This bracket joins a drum stool's wooden seat board to a round post of 22.2 mm diameter, whose straight and tapered end is 62 mm long, and must let the player remove the seat by hand. From the post's axis, the board offers four M6 threads at 80 mm radius, at 45° to the seat's front, for screws 30 mm long; the clamp is an M8 carriage bolt with a square neck of up to 8.58 mm and a wing nut 36 mm across, tightened to 3 N m. The sitter puts 1,250 N on the seat up to 115 mm ahead of the axis and rocks with 60 N m in any direction, for years; 20,000 brackets are needed a year.

The shape is a socket with four arms, deep where bending is greatest: a natural die casting, in A380 aluminium.

- **Arms:** 22 × 5 mm, with 6 mm ribs that are 28 mm deep at the axis and 6 mm at the screws. A front arm carries 948 N, which gives 948 × 44/630 = 66 MPa at the central web's edge.
- **Socket:** bored to 22.25 mm and 62 mm deep, with a floor that takes the weight on the post's end.
- **Clamp:** the mouth's wall is only 3.4 mm, so the bolt can close it; above, it grows to 6.6 mm. The slit ends in a keyhole of about 14 mm, and the bore beyond stays a closed ring.
- **Ears:** one is a fork 8.8 mm wide that holds the bolt's square neck, the other is drilled 8.4 mm.

The spots to test are the keyhole's edge under the nose load and the ears' roots under rocking.

The model, in FreeCAD:

```python
"""Seat bracket."""

import math
import FreeCAD as App
import Part
from FreeCAD import Vector

DRAFT, ROOT_R = 1, 1  # the casting's draft in degrees, and the blend at the roots of its clamp ears
SLOPE = math.tan(math.radians(DRAFT))
PIVOT_Z = 271
HUB_TOP = 49
DROP = 20
STEM_D = 22.2
STEM_PLAY = 0.05
LEAD_IN = 1.5
BRACKET_Z = PIVOT_Z + HUB_TOP + DROP
SQUARE = 8.8
SEAT_Z = 407.5
CLOTH_T = 0.5
ARM_ANGLES, ARM_R, ARM_W, ARM_T, WEB_R = (45, 135, 225, 315), 80, 22, 5, 36
RIB_T, RIB_H, RIB_TIP_H, ARM_BOSS_D, ARM_BOSS_H = 6, 28, 6, 15, 9  # the ribs' depth on the axis and at the screws
BRACKET_H = SEAT_Z - CLOTH_T - BRACKET_Z
STEM_L, SEAT_BORE = BRACKET_H - ARM_T, STEM_D + STEM_PLAY
BRACKET_D = 35.5
BRACKET_FLOOR_HOLE = 14
ARM_HOLE = 6.6
MOUTH_D, MOUTH_H, SHOULDER_Z = 29, 28, 38  # the socket is thin where the clamp closes it, and thick under the ribs
SLIT_W, KEYHOLE_D, KEYHOLE_Z = 4, 14, 39  # the slit ends in a round keyhole
CLAMP_Y, CLAMP_Z, CLAMP_W, CLAMP_H, CLAMP_EAR_T, CLAMP_EAR_R, CLAMP_HOLE = 19.5, 14, 26, 24, 7, 9, 8.4
SEAT_SCREWS = [(ARM_R * math.cos(math.radians(a)), ARM_R * math.sin(math.radians(a))) for a in ARM_ANGLES]
ORIGIN, Z_AXIS = Vector(0, 0, 0), Vector(0, 0, 1)


def drafted_block(plane, origin, width, height, depth, draft):
    """A block that runs from its sketch against the plane's normal, and narrows by the draft on each side."""
    inset = 2 * depth * math.tan(math.radians(draft))

    def section(w, h, d):
        corners = [(-w / 2, -h / 2), (w / 2, -h / 2), (w / 2, h / 2), (-w / 2, h / 2), (-w / 2, -h / 2)]
        if plane == "XY":
            points = [Vector(x, y, -d) for x, y in corners]
        else:
            points = [Vector(x, d, z) for x, z in corners]
        return Part.makePolygon([Vector(*origin) + p for p in points])

    return Part.makeLoft([section(width, height, 0), section(width - inset, height - inset, depth)], True)


def cross_outline(z, inset):
    """The four arms and the round web between them, with blended corners, all drawn in by the inset."""
    side = ARM_W / 2 - inset
    root_y = ARM_W / 2 + ARM_T  # the centre of the blend beside an arm
    root_x = math.sqrt((WEB_R + 1 + ARM_T) ** 2 - root_y**2)
    web_r = WEB_R + 1 - inset
    web = web_r / (WEB_R + 1 + ARM_T)
    middle = math.radians(225) + math.atan2(root_y, root_x) / 2
    blend_x = root_x + (ARM_T + inset) * math.cos(middle)
    blend_y = root_y + (ARM_T + inset) * math.sin(middle)

    def turned(x, y, angle):
        c, s = math.cos(math.radians(angle)), math.sin(math.radians(angle))
        return Vector(x * c - y * s, x * s + y * c, z)

    edges = []
    for a in ARM_ANGLES:
        b = a + 90
        tip_start, tip_end = turned(ARM_R, -side, a), turned(ARM_R, side, a)
        root = turned(root_x, side, a)
        web_start, web_end = turned(web * root_x, web * root_y, a), turned(web * root_x, -web * root_y, b)
        edges += [
            Part.LineSegment(turned(root_x, -side, a), tip_start).toShape(),
            Part.Arc(tip_start, turned(ARM_R + side, 0, a), tip_end).toShape(),
            Part.LineSegment(tip_end, root).toShape(),
            Part.Arc(root, turned(blend_x, blend_y, a), web_start).toShape(),
            Part.Arc(web_start, turned(web_r, 0, a + 45), web_end).toShape(),
            Part.Arc(web_end, turned(blend_x, -blend_y, b), turned(root_x, -side, b)).toShape(),
        ]
    return Part.Wire(edges)


def keyhole_outline(y, inset):
    """The slit and its round end, drawn in by the inset."""
    w, r = SLIT_W / 2 - inset, KEYHOLE_D / 2 - inset
    z = KEYHOLE_Z - math.sqrt(r**2 - w**2)
    p1, p2 = Vector(-w, y, -KEYHOLE_Z), Vector(w, y, -KEYHOLE_Z)
    p3, p4 = Vector(w, y, z), Vector(-w, y, z)
    return Part.Wire([
        Part.LineSegment(p1, p2).toShape(),
        Part.LineSegment(p2, p3).toShape(),
        Part.Arc(p3, Vector(0, y, KEYHOLE_Z + r), p4).toShape(),
        Part.LineSegment(p4, p1).toShape(),
    ])


def turned_solid(profile):
    """A solid turned about the Z axis from its (radius, z) profile."""
    wire = Part.makePolygon([Vector(r, 0, z) for r, z in profile + profile[:1]])
    return Part.Face(wire).revolve(ORIGIN, Z_AXIS, 360)


def bracket_casting():
    """Four ribbed arms and a slit socket with two clamp ears; the socket's mouth is on z = 0."""
    under = STEM_L
    rib = drafted_block("XY", (0, 0, under + 1), 2 * ARM_R, RIB_T, RIB_H + 1, 1.5 * DRAFT)
    side_view = [(0, under + 1), (0, under - RIB_H), (ARM_R, under - RIB_TIP_H), (ARM_R, under + 1), (0, under + 1)]
    side_view = Part.Face(Part.makePolygon([Vector(x, -RIB_T, z) for x, z in side_view]))
    rib = rib.common(side_view.extrude(Vector(0, 2 * RIB_T, 0)))
    boss_h = ARM_BOSS_H + 1
    boss_tip_r = ARM_BOSS_D / 2 - boss_h * math.tan(math.radians(2 * DRAFT))
    rib = rib.fuse(Part.makeCone(boss_tip_r, ARM_BOSS_D / 2, boss_h, Vector(ARM_R, 0, under - ARM_BOSS_H)))

    ears = []
    for side in (-1, 1):
        ear = drafted_block("XZ", (side * (CLAMP_W - CLAMP_EAR_T) / 2, 0, CLAMP_Z),
                            CLAMP_EAR_T + 2 * SLOPE * CLAMP_Y, CLAMP_H, CLAMP_Y + CLAMP_EAR_R, DRAFT)
        end_edges = [
            e for e in ear.Edges
            if all(v.Y > CLAMP_Y + CLAMP_EAR_R - 0.01 for v in e.Vertexes)
            and abs(e.Vertexes[0].Z - e.Vertexes[-1].Z) < 0.01
        ]
        ears.append(ear.makeFillet(CLAMP_EAR_R - 4, end_edges))
    left, right = ears
    # one ear is a fork, which takes the bolt's square neck
    right = right.cut(
        drafted_block("XZ", (CLAMP_W / 2, CLAMP_Y - SQUARE / 2, CLAMP_Z),
                      CLAMP_W - SLIT_W, SQUARE, CLAMP_Y, -1.5 * DRAFT)
    )

    cross = Part.makeLoft([
        cross_outline(BRACKET_H, 0),
        cross_outline(BRACKET_H - ARM_T, ARM_T * math.tan(math.radians(2 * DRAFT))),
    ], True)
    mouth = turned_solid([(0, 0), (MOUTH_D / 2, 0), (MOUTH_D / 2 + SLOPE * MOUTH_H, MOUTH_H),
                          (BRACKET_D / 2, SHOULDER_Z), (0, SHOULDER_Z)])
    shoulder = turned_solid([(0, SHOULDER_Z), (BRACKET_D / 2, SHOULDER_Z),
                             (BRACKET_D / 2 + SLOPE * (under - SHOULDER_Z), under - 1),
                             (WEB_R, under), (0, under)])
    shoulder = shoulder.rotated(ORIGIN, Z_AXIS, ARM_ANGLES[0])  # its seam lies under a rib
    bracket = cross.fuse(shoulder).fuse(mouth)
    for a in ARM_ANGLES:
        bracket = bracket.fuse(rib.rotated(ORIGIN, Z_AXIS, a))
    bracket = bracket.fuse([left, right])
    ear_roots = [
        e for e in bracket.Edges
        if all(-14 < v.X < 14 and 4 < v.Y < 14.5 and 1 < v.Z < 27 for v in e.Vertexes)
    ]
    bracket = bracket.makeFillet(ROOT_R, ear_roots)

    slit = Part.makeLoft([keyhole_outline(0, 1.5 * SLOPE * CLAMP_Y), keyhole_outline(CLAMP_Y, 0)], True)
    bracket = bracket.cut(slit)
    lead_in = Part.makeCone(SEAT_BORE / 2 + LEAD_IN, SEAT_BORE / 2 - LEAD_IN, 4 * LEAD_IN)
    bracket = bracket.cut(lead_in.rotated(ORIGIN, Z_AXIS, 90))
    for places, d, depth in (([(0, 0)], BRACKET_FLOOR_HOLE, ARM_T + 1), (SEAT_SCREWS, ARM_HOLE, ARM_T + ARM_BOSS_H)):
        for x, y in places:
            hole = Part.makeCone(d / 2, d / 2 + 3 * SLOPE * depth, depth, Vector(x, y, BRACKET_H - depth))
            bracket = bracket.cut(hole)
    return bracket


bracket = bracket_casting()
bracket = bracket.cut(Part.makeCylinder(SEAT_BORE / 2, STEM_L))
bracket = bracket.cut(
    Part.makeCylinder(CLAMP_HOLE / 2, CLAMP_W, Vector(-CLAMP_W, CLAMP_Y, CLAMP_Z), Vector(1, 0, 0))
)

result = bracket
Part.show(result)
```
